Dust that slips round a filter ends in the fan, and this part has to stop it. Each robot vacuum has two filters, so we need 100,000 a year.

The filter is a flat cassette, 42 mm wide and 37 mm high, with a stiff border 3 mm wide round its pleats. It stands upright on the bin's floor, in front of a window in the fan's box. Measured from that floor and from the filter's middle, the window is 36.5 mm wide and reaches from 3 to 33.5 mm high. The box's wall meets the floor in a small radius of 0.8 mm. Ribs hold the cassette so that its border stands 2.1 mm off the wall.

Owners lift the filter out to clean it, and the part should come out with it. The air is dry and dusty, and the fan pulls the filter toward the wall.

I use a foam frame, cut from 3 mm self-adhesive sheet and stuck to the filter's border, so that it comes out with the filter. In the 2.1 mm gap it is squeezed by 30%.

Its outside is 42 mm wide like the cassette, but only 36 mm high: the lower edge stops 1 mm above the floor. At full height it would ride up on the radius at the wall's foot and lift off the wall just above it.

The web is 3.6 mm wide, a little more than the filter's border. Against the wall, 2.75 mm of it seals at each side of the window and 2 mm below it. The opening left for air is 34.8 x 28.8 mm. The frame is a flat outline with rounded corners, which suits a steel-rule die.

CAD program (build123d, mm):

```python
"""Filter gasket. Its lower edge stays just above the round at the foot of the fan box.
The origin is at the filter's middle, 18.5 mm above the bin's floor; y is up, and z runs toward the filter."""

from build123d import *

WALL = 2.5
FOAM_T = 3
CORNER_R = 1
FOOT_Z = 20
BIN_FLOOR = FOOT_Z + WALL
BIN_TOP = 59.5
FILTER = (42, BIN_TOP - BIN_FLOOR, 7)
FILTER_GASKET_W = 3.6
CUT = Mode.SUBTRACT


def outline(points, radius=0):
    if sum(a[0] * b[1] - a[1] * b[0] for a, b in zip(points, points[1:] + points[:1])) < 0:
        points = points[::-1]
    with BuildSketch() as sketch:
        with BuildLine():
            Polyline(*points, close=True)
        make_face()
        if radius:
            fillet(sketch.vertices(), radius)
    return sketch.face()


def rectangle(xs, ys, radius=0):
    (x0, x1), (y0, y1) = sorted(xs), sorted(ys)
    return outline([(x0, y0), (x1, y0), (x1, y1), (x0, y1)], radius)


def about(middle, size):
    return middle - size / 2, middle + size / 2


def grown(span, by):
    return span[0] - by, span[1] + by


spans = about(0, FILTER[0]), (CORNER_R - FILTER[1] / 2, FILTER[1] / 2)
with BuildPart() as gasket:
    with BuildSketch():
        add(rectangle(*spans, 1))
        add(rectangle(*(grown(span, -FILTER_GASKET_W) for span in spans), 1.5), mode=CUT)
    extrude(amount=FOAM_T)

result = gasket.part
```
